When a robot's upper arm swings past either end of its travel, it comes down on the deck of the turret below. One design should part the two castings at both places.

Requirements, with positions from the shoulder axis:

- Front seat: a flat land 22 × 62 mm, its long side crosswise. The contact force acts 113 mm from the axis.
- Rear seat: flat deck, 138 mm wide between the cheeks. The force acts 99 mm from the axis.
- At the end of travel the arm is a little over 5 mm from either seat at the nearest point. It must not rub in normal work.
- The arm's face is flat and over 90 mm wide at both places. At the rear it comes down about 5° out of parallel with the deck, its far end lower.
- Worst load, at the rear: 167 N m from the stretched, loaded arm, plus up to 433 N m from the drive.
- First blow: about 0.4 J when the arm arrives at a creep. At the shoulder's full speed, 270°/s, the 6 kg load alone, 985 mm out, brings 65 J.
- Wet, with oil mist. Seats are painted aluminium.
- Yearly need: 1,000.

Resting load sets the area. At the rear, 167 N m / 0.099 m = 1.7 kN. The front land allows nearly 22 × 62 mm, so I use 20 × 60 mm, which leaves a 1 mm border for placing and glue. Over 1,200 mm² the load is 1.4 MPa, moderate for a hard nitrile rubber (NBR), which also stands the oil. With the drive's push as well it is 5 MPa, to be tested.

The 0.4 J of a slow arrival is little for the pad. A run at full speed is beyond it: 65 J is over 13 J for each cm³ of rubber, and most of the blow would go on into the castings. So the robot needs a monitored limit, which a fault in the drive cannot defeat, to slow the arm to a creep before either end of its travel.

The arm's face is wider than 60 mm, so the pad is loaded across its full width. At the rear the arm touches the far edge first. Its slant is 1.7 mm across the pad's 20 mm, more than the resting load presses the rubber in, so only about half the pad bears that load, at about 3 MPa. The test must be done at this slant.

The pad is 4 mm thick. That leaves the arm about 1.2 mm at the front and 1.4 mm at the rear at the end of travel. A 5 mm pad would leave only about 0.2 mm and 0.4 mm. Rubber sheet varies by about as much, and glue, paint and the cast faces add their share, so on some robots the arm would rub in normal work.

At the front the 4 mm pad alone would let metal meet metal. The lug on the turret's front, which meets the stop of the turret's own turn, is only about 2 mm from the arm at the end of travel. It lies 191 mm out and the pad's far edge 123 mm, so while the arm closes 1.2 mm on the pad it closes 1.9 mm on the lug. I therefore ask the turret's designer to bring the top of the lug's tip down by 3 mm. That leaves about 2 mm there when the arm touches the pad, and lets the pad give about 1.3 mm; the test must show that the full load presses it in by less. The lug, 13 mm high in place of 14.8 mm where it bends, then bears about 12 kN in place of 14 kN, still more than the 9 kN at which the stop gives way.

Both seats take the same plain rectangle, so one steel-rule die cuts all of them from 4 mm sheet. Glue holds the pad without holes in the wet deck.

The model, in CadQuery:

```python
"""Deck pad. The origin is the middle of its glued face, not the shoulder axis; y runs crosswise."""

import cadquery as cq

DECK_PAD = (20, 60, 4)  # 5 thick, it could rub on the arm in normal work


def rubber_pad(length, width, thickness):
    return (
        cq.Workplane("XY")
        .rect(length, width)
        .extrude(thickness)
        .edges("|Z")
        .fillet(1.5)
    )


result = rubber_pad(*DECK_PAD)
```
